- Swinging heel catch of a clipless pedal: snaps over the cleat's tail and lets go when the heel twists.
- Datum: pivot axis, mid-width.
- Pivot: 6 mm sleeve between two body arms with inner faces 20.8 mm each side. The arms' ends reach 5.5 mm behind the axis, 6 mm above it and 5 mm below it, and are the stops for a 14 degree swing.
- Cleat: tread face 11.5 mm above; tail 4.3 mm thick, 32 mm wide, reaching from 2 mm ahead to 0.5 mm behind the axis. The recess's ends run back at 35 degrees.
- Inside: two spring coils, 10.5 mm across, out to 15.2 mm each side. Above them is a 4 mm thick, 18 mm wide adjuster plate with 1.75 mm of travel, whose edge must be visible.
- A spring cover, 32.8 mm wide and tight on the sleeve, closes the jaw's front and underside. Its rear edges bear on the jaw.
- The plate's bolt passes 6.2 mm behind the axis and leans back 15 degrees. It has a 5 mm head reached from above, and an 8 mm flange with flats 5.6 mm apart that thrusts upward with 380 N.
- Pull at the tail: 300 N. Rain, mud.
- 100,000 a year.

This shape combines a catch, a hinge and a spring housing, so I mould it in PA6-GF30, with slides for the hollows and lug holes. Only the slanted bolt hole is drilled.

The lip's holding face is 16 mm above the pivot, 0.2 mm over the tail. It overhangs 4.2 mm, so the tail's 2.5 mm never reaches the root. A sloping top lets the cleat push the jaw back on entry. From 12 mm each side, the lip's ends are cut back at 35 degrees as cams for the recess.

Lugs 4 mm thick sit on the sleeve with 0.1 mm play, and the sleeve turns with the jaw. Shoulders reach behind the arms and meet them at both ends of the swing.

The bolt's flange bears on about 20 mm2, or 19 MPa, over a 3.2 mm floor. Two 0.25 mm ribs there click against its flats. The pocket's curved back keeps the adjuster plate from turning, and a window with ticks shows its edge.

CAD program (FreeCAD, mm):

```python
"""Jaw, drawn upside down from the pivot axis at mid-width: x to the heel, z to the pedal's underside, so its top with the lip lies at -z."""

import FreeCAD as App
import Part
from FreeCAD import Vector
from math import cos, radians, sin, tan

PARTING = -6
ARM_R = 5
ARM_END = 5.5
SWING = 14  # the lip travels 4
LIP_X, LIP_Z, LIP_SWEEP, ROOT_X, JAW_TOP = -2, -16, 2.5, 2.2, -20.5  # the lip's edge stands 65 behind the body's edge that locates the cleat's toe
CAM_Y, CAM_ANGLE = 12, 35  # release cams
SLEEVE_D = 6
LUG_HOLE = SLEEVE_D + 0.1
LUG_R, LUG_Y, SHOULDER_Y, JAW_BACK = 5.9, (16.5, 20.5), 26.5, 11.2
LEAN, BACK_U, BACK_R, POCKET_U, POCKET_R, TONGUE_T = 15, 11.6, 34, 9.8, 30, 0.5  # jaw's back and adjuster lean alike: u across, w along the bolt
JAW_PARTING_U, JAW_SLOPE = 2, 5
JAW_HOLLOWS = [[(5.5, 5), (13, 5), (12, 9.6), (5.5, 9.6)], [(5.5, 11.6), (11.4, 11.6), (9.8, 15.8), (5.5, 15.8)]]  # cored from the top
CORNER, CORNER_X = [(10, -4), (16.2, -4), (16.2, 2), (10, 2)], 8.4  # y, z and depth of the pockets behind the lugs
NICK, NICK_X = [(13, 3), (16.4, 3), (16.4, 7), (13, 7)], 5
JAW_HOLLOW_Z, WELL_X, WELL_L, WELL_W, SEAT_T = -14.5, 10, 8.6, 6.4, 3.2  # the well lies round the adjuster's head, over its seat
TONGUE = [(17.5, 8, 0), (17.5, 0.5, 0), (7.5, 0.5, 1), (6.5, -10, 4)]  # y, z, radius
WINDOW_W, WINDOW_Z, TICK_PITCH = 4.6, (-6, -2.3), 1.3
WIRE = 2
COIL_R = 4.25
LEG_L = 8.6
COIL_OUT = COIL_R + WIRE / 2
BOLT_U = 6.2
BOLT_PITCH = 0.5
BOLT_HOLE = 5.2
BOLT_HEAD_L = 6.5
BOLT_FLANGE_D = 8
BOLT_FLANGE_T = 1.2
CLICK_AF, RIB_H, RIB_RAMP = 5.6, 0.25, 0.45  # at each half turn the flange's flats click down between two ribs on its seat
NUT_T = 4
NUT_TRAVEL = (-0.5, 1.25)
NUT_W = -LEG_L * sin(radians(LEAN)) - COIL_OUT * cos(radians(LEAN))  # the legs' tips lie on the plate
FLOOR_W = NUT_W - NUT_T + NUT_TRAVEL[0]
SEAT_W = FLOOR_W - 1.5 * BOLT_PITCH - BOLT_FLANGE_T  # the plate stops short of the thread's run-out

XY = App.Rotation()
XZ = App.Rotation(Vector(1, 0, 0), 90)
YZ = App.Rotation(Vector(1, 1, 1), 120)


def placed(shape, plane, origin=Vector()):
    """Turn a shape drawn in XY into another plane."""
    shape.Placement = App.Placement(origin, plane)
    return shape


def leaning(body):
    return body.rotated(Vector(), Vector(0, 1, 0), -LEAN)


def mirrored(body):
    return Part.Compound([body]).mirror(Vector(), Vector(0, 1, 0))


def both_sides(half):
    """Points from +y round the middle to -y."""
    return half[::-1] + [(x, -y, *rest) for x, y, *rest in half if y]


def outline(corners, radius=0, growth=0):
    """A polygon from (x, y) or (x, y, radius) corners. A convex one can grow outwards."""
    points = [Vector(c[0], c[1], 0) for c in corners]
    bends = []
    for i, (x, y, r) in enumerate([(*c, radius)[:3] for c in corners]):
        before = (points[i - 1] - points[i]).normalize()
        after = (points[(i + 1) % len(points)] - points[i]).normalize()
        inward = (before + after).normalize()
        half = before.getAngle(after) / 2
        corner = points[i] - inward * (growth / sin(half))
        if r:
            r += growth
            reach = r / tan(half)
            bends.append((corner + before * reach, corner + inward * (r / sin(half) - r), corner + after * reach))
        else:
            bends.append((corner, None, corner))
    edges = []
    for (start, middle, end), following in zip(bends, bends[1:] + bends[:1]):
        if middle is not None:
            edges.append(Part.Arc(start, middle, end).toShape())
        edges.append(Part.LineSegment(end, following[0]).toShape())
    return Part.Face(Part.Wire(edges))


def upright(corners):
    """A tall prism through the XY plane."""
    return placed(outline(corners), XY, Vector(0, 0, -30)).extrude(Vector(0, 0, 60))


def beyond(origin, normal):
    """All that lies on the normal's side of a plane."""
    block = Part.makeBox(120, 120, 60, Vector(-60, -60, 0))
    return placed(block, App.Rotation(Vector(0, 0, 1), normal), origin)


def cored(plane, origin, corners, depth, draft, radius=0):
    """A pocket that widens from its floor, against the plane's normal."""
    floor = outline(corners, radius).OuterWire
    mouth = outline(corners, radius, depth * tan(radians(draft))).OuterWire.translated(Vector(0, 0, -depth))
    return placed(Part.makeLoft([floor, mouth], True), plane, origin)


def about_back(corners, start=-85, end=85, radius=BACK_R):
    """A (u, w) outline swept round the curve of the jaw's back, from one angle to the other."""
    centre, axis = Vector(BACK_U - radius, 0, 0), Vector(0, 0, 1)
    face = placed(outline(corners), XZ).rotated(centre, axis, start)
    return leaning(face.revolve(centre, axis, end - start))


def spring_pocket():
    pocket = about_back([(-12, FLOOR_W), (POCKET_U, FLOOR_W), (POCKET_U, 20), (-12, 20)], radius=POCKET_R)
    return pocket.common(upright(both_sides([(14, LUG_Y[0] - 0.1), (-16, LUG_Y[0] + 0.2)])))


def arm_notch():
    """Clears a rear arm. Its back is the stop that holds the preload; its floor meets the arm's corner when the jaw is open."""
    floor = PARTING * cos(radians(SWING)) - ARM_END * sin(radians(SWING))
    slope = (ARM_END - ARM_R * cos(radians(5))) / (ARM_R * sin(radians(5)) - PARTING)
    side = outline([(-9, -12), (1.5, -12), (1.5, floor - 0.03), (ARM_END + slope * (PARTING - floor), floor), (ARM_END - slope * 4, PARTING + 4),
                    (3.8, 3.6), (6.2, 6.5), (-9, 6.5)])
    start = Vector(0, LUG_Y[1] - 0.2, 0)
    notch = placed(side, XZ, start).extrude(Vector(0, 25, 0))
    notch = notch.fuse(Part.makeCylinder(ARM_R + 0.6, 25, start, Vector(0, 1, 0)))
    cheek = Part.makeBox(40, 2, 40, Vector(-20, -2, -20))
    return notch.cut(placed(cheek, App.Rotation(Vector(0, 0, 1), 0.7), Vector(ARM_END, LUG_Y[1], 0)))


def flange_slot():
    """Takes the adjuster bolt's flange, and lets it down onto its seat between the click ribs."""
    r, foot = BOLT_FLANGE_D / 2 + 0.15, CLICK_AF / 2 + 0.1
    slot = placed(outline(both_sides([(BOLT_U + r, r, r - 0.05), (-6, r + 0.15)])), XY, Vector(0, 0, SEAT_W))
    slot = slot.extrude(Vector(0, 0, BOLT_HEAD_L + BOLT_FLANGE_T + 0.7))
    rib = outline([(foot, SEAT_W), (r + 1, SEAT_W), (r + 1, SEAT_W + RIB_H), (foot + RIB_RAMP, SEAT_W + RIB_H)])
    rib = placed(rib, YZ, Vector(-BACK_U, 0, 0)).extrude(Vector(2 * BACK_U, 0, 0))
    return leaning(slot.cut(rib).cut(mirrored(rib)))


def corner_pockets():
    """Core out the corners behind the lugs, from the front, and leave a nick in the rim at each corner of the cover."""
    pocket = cored(YZ, Vector(CORNER_X, 0, 0), CORNER, 7, 0.7, 1)
    nick = cored(YZ, Vector(NICK_X, 0, 0), NICK, 4, 0.7)
    return pocket.multiFuse([nick, mirrored(pocket), mirrored(nick)])


def well_outline(length, width, z):
    """A slot along x."""
    x, r = (length - width) / 2, width / 2
    return Part.Wire([
        Part.LineSegment(Vector(WELL_X - x, -r, z), Vector(WELL_X + x, -r, z)).toShape(),
        Part.Arc(Vector(WELL_X + x, -r, z), Vector(WELL_X + x + r, 0, z), Vector(WELL_X + x, r, z)).toShape(),
        Part.LineSegment(Vector(WELL_X + x, r, z), Vector(WELL_X - x, r, z)).toShape(),
        Part.Arc(Vector(WELL_X - x, r, z), Vector(WELL_X - x - r, 0, z), Vector(WELL_X - x, -r, z)).toShape(),
    ])


def jaw_hollows():
    """What the slide takes out from the top; the well's floor is square to the adjuster."""
    widening = 2 * 30 * tan(radians(1))
    well = Part.makeLoft([
        well_outline(WELL_L, WELL_W, JAW_HOLLOW_Z + 2),
        well_outline(WELL_L + widening, WELL_W + widening, JAW_HOLLOW_Z + 2 - 30),
    ], True)
    along = Vector(-sin(radians(LEAN)), 0, cos(radians(LEAN)))
    hollows = well.cut(beyond(along * (SEAT_W - SEAT_T), along))
    for points in JAW_HOLLOWS:
        hollow = cored(XY, Vector(0, 0, JAW_HOLLOW_Z), points, 30, 1, 1)
        hollows = hollows.fuse(hollow).fuse(mirrored(hollow))
    return hollows


def window():
    return Part.makeBox(10, WINDOW_W, WINDOW_Z[1] - WINDOW_Z[0], Vector(JAW_BACK - 5, -WINDOW_W / 2, WINDOW_Z[0]))


def jaw_base():
    """Lugs and shoulders."""
    side = SHOULDER_Y + 1
    lug = [Vector(LUG_R * cos(radians(a)), side, LUG_R * sin(radians(a))) for a in (90 - JAW_SLOPE, 165 - JAW_SLOPE / 2, 240)]
    corner = lug[0] + Vector(7.6 * cos(radians(JAW_SLOPE)), 0, -7.6 * sin(radians(JAW_SLOPE)))
    rest = Part.makePolygon([
        lug[2],
        Vector(4.8, side, -10.2),
        Vector(9.5, side, -7.6),
        Vector(JAW_BACK, side, -4),
        Vector(JAW_BACK, side, 1.3),
        corner,
        lug[0],
    ])
    base = Part.Face(Part.Wire([Part.Arc(*lug).toShape(), *rest.Edges])).extrude(Vector(0, -2 * side, 0))
    base = base.makeFillet(1.5, [e for e in base.Edges if e.BoundBox.YLength > 1 and e.CenterOfMass.x > 4])
    ends = [(-7, SHOULDER_Y + 0.15), (8, SHOULDER_Y - 0.1), (10, SHOULDER_Y - 0.5), (11.5, SHOULDER_Y - 1.4)]
    sections = [
        placed(outline([(-y, -12), (y, -12), (y, -2.5, 10), (y - 4.6, 7), (4.6 - y, 7), (-y, -2.5, 10)]), YZ, Vector(x, 0, 0)).OuterWire
        for x, y in ends
    ]
    return base.common(Part.makeLoft(sections, True, True))


def jaw_tower():
    """Lip with its entry ramps, locating faces and release cams."""
    side = outline([(ROOT_X, 0), (ROOT_X, LIP_Z, 1), (LIP_X, LIP_Z - 0.05, 0.4), (LIP_X, LIP_Z - 1.4, 1), (LIP_X + 3, JAW_TOP + 0.1, 2),
                    (7.2, JAW_TOP), (20, JAW_TOP + 0.5), (20, 0)])
    sweep = Vector(sin(radians(LIP_SWEEP)), cos(radians(LIP_SWEEP)), 0) * 22
    tower = placed(side, XZ).extrude(sweep)
    cam = beyond(Vector(LIP_X + CAM_Y * tan(radians(LIP_SWEEP)), CAM_Y, 0), Vector(-cos(radians(CAM_ANGLE)), sin(radians(CAM_ANGLE)), 0))
    tower = tower.cut(cam)
    return (
        tower.fuse(mirrored(tower))
        .removeSplitter()
        .common(about_back([(-12, 3), (BACK_U, 3), (BACK_U, -19.7, 2), (BACK_U - 5, -24), (-12, -24)]))
        .common(leaning(upright(both_sides([(13, 18.6), (JAW_PARTING_U, 19), (-8, 18.5)]))))
    )


def jaw_tongue(face):
    """The bulge round the cover, which runs on under the window."""
    normal = Vector(sin(radians(JAW_SLOPE)), 0, cos(radians(JAW_SLOPE)))
    underside = beyond(normal * LUG_R, normal)
    front = outline([(y * k, z, r) for k, half in ((1, TONGUE), (-1, TONGUE[::-1])) for y, z, r in half])
    bulge = about_back([(5, -15), (face, -15), (face, 9), (5, 9)], -32, 32).cut(underside)
    rim = max([e for e in bulge.Edges if isinstance(e.Curve, Part.Ellipse)], key=lambda e: e.CenterOfMass.x)
    return bulge.makeFillet(1.2, [rim]).common(placed(front, YZ).extrude(Vector(20, 0, 0)))


def jaw_blank():
    """The jaw without the adjuster's hole."""
    face = BACK_U + TONGUE_T
    jaw = jaw_base().fuse(jaw_tower()).fuse(jaw_tongue(face)).removeSplitter()
    notch = arm_notch()
    for hollow in (spring_pocket(), notch, mirrored(notch), flange_slot(), corner_pockets(), jaw_hollows(), window()):
        jaw = jaw.cut(hollow)
    jaw = jaw.cut(Part.makeCylinder(LUG_HOLE / 2, 2 * (LUG_Y[1] + 1), Vector(0, -LUG_Y[1] - 1, 0), Vector(0, 1, 0)))
    middle = (sum(WINDOW_Z) / 2 - face * sin(radians(LEAN))) / cos(radians(LEAN))
    for w in (middle - TICK_PITCH, middle, middle + TICK_PITCH):
        for span in ((-10, -4.5), (4.5, 10)):
            jaw = jaw.cut(about_back([(face - 0.25, w), (face + 0.1, w - 0.4), (face + 0.1, w + 0.4)], *span))
    return jaw


bolt_hole = leaning(Part.makeCylinder(BOLT_HOLE / 2, 15, Vector(BOLT_U, 0, FLOOR_W), Vector(0, 0, -1)))

result = jaw_blank().cut(bolt_hole).removeSplitter()
Part.show(result)
```
